A latch that locks a drone's folding arm needs a pivot for its lever, and the same pivot must receive the plunger that secures it.

- The fixed horn is 12 mm wide, with a 6 mm reamed hole. The pivot must not turn or creep in it.
- The lever straddles the horn. It is 20.6 mm wide, its slot is 12.4 mm, and its holes are 6.1 mm.
- A link with inner faces 21 mm apart swings past both ends.
- A 3 mm plunger in the link enters one end by about 3 mm when the latch is shut. Under load the link shifts by up to 0.2 mm.
- Load: 2 kN across the pivot.
- Rain and dust, no regular oiling; 600 a year.

One hollow pin does both jobs. I turn it from stainless 303, which cuts freely and stands rain without a coating that the lever would wear off.

The outside is 6.02 mm, a light press in the 6 mm hole, and the lever turns on the two ends with about 0.1 mm of play. The length of 20.6 mm equals the lever's width, so 0.2 mm stays free to the link on each side.

The bore is 3.5 mm. That gives the 3 mm plunger 0.25 mm all round, enough for the link's shift. It leaves 18.8 mm² of section. The load crosses two such sections, so the shear is 1,000 / 18.8 = 53 MPa.

The outer edges have 0.3 mm chamfers, which start the press fit straight. The bore runs right through, so either end can face the plunger.

CAD program (CadQuery, mm):

```python
"""Lever barrel. Pressed into the horn; the lever turns on its ends, and the plunger drops into its bore."""

import cadquery as cq

LATCH_W = 30
LATCH_PLAY = 0.2
LINK_PLATE = 4.5
BARREL_D = 6
BARREL_BORE = 3.5
PIN_PRESS = 0.02
LINK_SLOT = LATCH_W - 2 * LINK_PLATE
LEVER_W = LINK_SLOT - 2 * LATCH_PLAY

LEVER_BARREL = (BARREL_BORE, BARREL_D + PIN_PRESS, LEVER_W)


def ring_profile(bore, outside, length, edge=0.3):
    a, b = bore / 2, outside / 2
    return [(a, 0), (b - edge, 0), (b, edge), (b, length - edge), (b - edge, length), (a, length)]


profile = ring_profile(*LEVER_BARREL)

result = cq.Workplane("XZ").polyline(profile).close().revolve(360, (0, 0, 0), (0, 1, 0))
```
